A steering servo's output shaft links its last gear to the steering horn. Heights are from the lower face of its ball bearing.

- Bearing: 3 mm bore, from 0 to 2. The shaft is fitted from above and must not pass through.
- Gear: on the shaft from −2.05 to 0, bore 2.7 mm with two flats 2.2 mm apart, pressed on from below.
- A hardened 1.19 mm spindle enters from below, up to 0.5, and must be held tight.
- Horn: 20 V-shaped teeth of 60°, 3.9 mm over the tips and 3.4 mm at the root, from 2.5 to 5.4; M2 screw on the axis.
- The housing has a 4.1 mm opening from 2 to 2.5. Another gear turns below −2.15.
- Torque 0.158 N m, with 15.8 N sideways at the top.
- 3,000 a year.

Spline, bearing seat, gear seat and two holes must share one axis. Turning does that, and brass C360 cuts cleanly at this size. The stress allows it: the weakest section in torsion is the gear's seat, and even a plain tube of 2.18 mm with a 1.17 mm hole would bear only 158 / 1.87 = 84 MPa there.

The bar is drawn with the 20 spline teeth on it, so the lathe only removes them below the horn. The spline starts at the bearing's top face and is wider than its bore, which makes it the shoulder that stops the shaft.

Below it, a 3.005 mm journal is a light press fit in the inner ring. The gear's seat is knurled to 2.76 mm to grip the 2.7 mm bore, and two flats 2.18 mm apart take the torque.

A 1.17 mm hole holds the spindle 0.02 mm tight. It runs on into the hole for the horn screw, which is tapped 3.6 mm deep, so no air is trapped when the spindle is pressed in.

CAD program (FreeCAD, mm):

```python
"""Output shaft. Z = 0 is its lower end, 2.05 mm below the bearing's lower face."""

from math import radians, tan

import FreeCAD as App
import Part
from FreeCAD import Vector

LEAD_IN, FINE_LEAD_IN, WIDE_LEAD_IN = 0.15, 0.08, 0.3  # at the lower end of the gear's seat; at the spindle's hole; from the gear's seat up to the journal
WHEEL_ROOM_H = 2.95  # heights over the housing's deck, 5 mm below the bearing's lower face
GEAR_ROOM_H = 5
SECOND_BORE = 1.2
GEAR_PLAY = 0.01
BEARING_W = 2
JOURNAL_D = 3.005
BEARING_TOP = GEAR_ROOM_H + BEARING_W
SPLINE_TEETH, SPLINE_D, SPLINE_ROOT_D, SPLINE_LAND, SPLINE_ANGLE = 20, 3.9, 3.4, 0.1, 60
SPLINE_TOP, SPLINE_EDGE = 10.4, 0.25
GEAR_BORE = 2.7
KNURL_FIT = 0.06
DRIVE_FLATS, FLAT_PLAY = 2.2, 0.02  # two flats on the gear's seat carry the torque
HORN_THREAD, HORN_PITCH, HORN_TAP_DEPTH, HORN_DRILL_DEPTH = 2, 0.4, 3.6, 4.6  # M2 horn screw
SEAT_L, JOURNAL_L, SHAFT_L = (height - WHEEL_ROOM_H for height in (GEAR_ROOM_H, BEARING_TOP, SPLINE_TOP))
SPINDLE_D, SPINDLE_FIT = SECOND_BORE - GEAR_PLAY, 0.02
Z_AXIS = Vector(0, 0, 1)


def revolved(*points):
    """A solid of revolution about Z, from (radius, height) points."""
    profile = [Vector(0, r, z) for r, z in points]
    face = Part.Face(Part.makePolygon(profile + profile[:1]))
    return face.revolve(Vector(0, 0, 0), Z_AXIS, 360)


def make_spline():
    """V-shaped teeth with a narrow land."""
    depth = (SPLINE_D - SPLINE_ROOT_D) / 2 + SPLINE_LAND / 2
    foot = SPLINE_LAND / 2 + depth * tan(radians(SPLINE_ANGLE / 2))
    tip = SPLINE_D / 2
    length = SHAFT_L - JOURNAL_L
    corners = [
        Vector(tip, -SPLINE_LAND / 2, JOURNAL_L),
        Vector(tip, SPLINE_LAND / 2, JOURNAL_L),
        Vector(tip - depth, foot, JOURNAL_L),
        Vector(tip - depth, -foot, JOURNAL_L),
    ]
    tooth = Part.Face(Part.makePolygon(corners + corners[:1])).extrude(Vector(0, 0, length))
    teeth = [tooth.rotated(Vector(0, 0, 0), Z_AXIS, i * 360 / SPLINE_TEETH) for i in range(SPLINE_TEETH)]
    core = Part.makeCylinder(SPLINE_ROOT_D / 2, length, Vector(0, 0, JOURNAL_L))
    return core.multiFuse(teeth).removeSplitter()


seat, socket = (GEAR_BORE + KNURL_FIT) / 2, (SPINDLE_D - SPINDLE_FIT) / 2

# The cone's seam lies between two teeth
edge_cone = Part.makeCone(SPLINE_D / 2 - SPLINE_EDGE + SHAFT_L, SPLINE_D / 2 - SPLINE_EDGE, SHAFT_L)
edge_cone = edge_cone.rotated(Vector(0, 0, 0), Z_AXIS, 180 / SPLINE_TEETH)
spline = make_spline().common(edge_cone)

# Gear's seat and journal
body = revolved(
    (0, 0),
    (seat - LEAD_IN, 0),
    (seat, LEAD_IN),
    (seat, SEAT_L),
    (JOURNAL_D / 2, SEAT_L + WIDE_LEAD_IN),
    (JOURNAL_D / 2, JOURNAL_L),
    (0, JOURNAL_L),
)
flat = (DRIVE_FLATS - FLAT_PLAY) / 2
for y in (flat, -flat - JOURNAL_D):
    body = body.cut(Part.makeBox(JOURNAL_D, JOURNAL_D, SEAT_L, Vector(-JOURNAL_D / 2, y, 0)))

# Spindle's hole from below, horn screw's hole from above
drill = (HORN_THREAD - HORN_PITCH) / 2
bore = revolved(
    (0, 0),
    (socket + FINE_LEAD_IN, 0),
    (socket, FINE_LEAD_IN),
    (socket, SHAFT_L - HORN_DRILL_DEPTH),
    (drill, SHAFT_L - HORN_DRILL_DEPTH),
    (drill, SHAFT_L - HORN_TAP_DEPTH),
    (HORN_THREAD / 2, SHAFT_L - HORN_TAP_DEPTH),
    (HORN_THREAD / 2, SHAFT_L),
    (0, SHAFT_L),
)

result = body.fuse(spline).removeSplitter().cut(bore).removeSplitter()
Part.show(result)
```
